- Soft line round a laptop's screen on which the shut lid lands. It must stay in place for years of opening, yet come out for repair.
- Datum: z = 0 is the floor of a rebate that runs round the lid.
- In that floor is a groove 0.8 mm wide and 0.7 deep, its two bottom edges rounded to 0.3. Its inner wall measures 318 x 208.2 mm, with corners of 11 mm at the top and 9 at the hinge edge.
- The bezel goes on afterwards: outline 320 x 210.2 mm, concentric with the groove, from z = 0.5 to 1.4.
- The base's deck must come to rest at z = 1.6.
- Outer limit: 322.2 x 212.4 mm.
- Along the hinge edge the groove is interrupted. Steel brackets lie level with the floor at 94.5 to 113 mm either side of centre, and a cable crosses just below it at 87.5 mm on one side.
- Quantity: 200,000 a year.

The line has to be soft, lasting and held without glue, so it is one silicone ring, compression moulded and parted at the underside of its foot.

Its section is an L. The upright is 0.8 mm wide and 1.6 high, so it meets the deck 0.2 mm before the bezel would. The foot is 2 mm wide and 0.5 thick. It fills the space under the bezel, which covers 1 mm of it and shuts it in.

Under the foot runs a bead 1 mm wide and 0.45 deep. The 0.8 mm groove squeezes it by a fifth and holds the ring while the bezel goes on. The bead fills about 79% of the groove's section, so the displaced rubber has somewhere to go.

On the hinge edge the bead stops for 30 mm, centred 100 mm either side of the middle, because brackets and cable leave no groove there. The upright's top edges are rounded so that they don't tear.

The model, in OpenSCAD:

```openscad
// Rim bumper.

$fn = 96;

WIDTH = 324;
LENGTH = 226;
CORNER = 14;
LOWER_Y = -101.2;
LOWER_CORNER = 12;
BUMPER_INSET = 1;
BUMPER_WIDTH = 0.8;
BUMPER_HEIGHT = 1.6;
BUMPER_FOOT = 0.5;  // it lies in a rebate of the frame, caught under the bezel
// width, depth: the frame's groove squeezes the bead under the foot by a fifth, and the bezel shuts it in
BEAD = [1, 0.45];
GROOVE = [0.8, 0.7];
BEAD_R = 0.3;
BEAD_GAP = 30;  // the bead stops where harness and brackets pass under the foot
BEAD_GAP_X = 100;
LAND_INSET = 3;
eps = 0.01;

// A quarter circle, counterclockwise from the angle start.
function arc(centre, r, start) =
    [for (a = [0 : 360 / $fn : 90]) centre + r * [cos(start + a), sin(start + a)]];

// The outline that bezel, bumper and frame share.
function outline(inset) =
    let (
        x = WIDTH / 2 - CORNER,
        top = LENGTH / 2 - CORNER,
        lower_x = WIDTH / 2 - LOWER_CORNER,
        low = LOWER_Y + LOWER_CORNER,
        upper = CORNER - inset,
        lower = LOWER_CORNER - inset
    )
    concat(
        arc([x, top], upper, 0),
        arc([-x, top], upper, 90),
        arc([-lower_x, low], lower, 180),
        arc([lower_x, low], lower, 270)
    );

// A section of [inset, z] points, counterclockwise, carried round the outline.
module ring(section) {
    m = len(section);
    n = len(outline(0));
    polyhedron(
        points = [for (s = section) for (p = outline(s[0])) [p[0], p[1], s[1]]],
        faces = [
            for (j = [0 : m - 1]) for (i = [0 : n - 1])
                let (j1 = (j + 1) % m, i1 = (i + 1) % n)
                [j * n + i, j * n + i1, j1 * n + i1, j1 * n + i]
        ],
        convexity = 6
    );
}

// The form of the bumper's bead: a ring under the foot's inner edge.
module bead(width, depth) {
    outer = LAND_INSET - width;
    ring(concat(
        [[LAND_INSET, eps], [outer, eps]],
        arc([outer + BEAD_R, BEAD_R - depth], BEAD_R, 180),
        arc([LAND_INSET - BEAD_R, BEAD_R - depth], BEAD_R, 270)
    ));
}

// The upright wall with its rounded top, and the foot inside it.
module wall_and_foot() {
    r = BUMPER_WIDTH / 3;
    inner = BUMPER_INSET + BUMPER_WIDTH;
    ring(concat(
        [
            [BUMPER_INSET, 0],
            [LAND_INSET, 0],
            [LAND_INSET, BUMPER_FOOT],
            [inner, BUMPER_FOOT]
        ],
        arc([inner - r, BUMPER_HEIGHT - r], r, 0),
        arc([BUMPER_INSET + r, BUMPER_HEIGHT - r], r, 90)
    ));
}

module gaps() {
    for (x = [-BEAD_GAP_X, BEAD_GAP_X])
        translate([x - BEAD_GAP / 2, LOWER_Y - 2 * LAND_INSET, -GROOVE[1]])
            cube([BEAD_GAP, 4 * LAND_INSET, GROOVE[1] + 2 * eps]);
}

union() {
    wall_and_foot();
    difference() {
        bead(BEAD[0], BEAD[1]);
        gaps();
    }
}
```
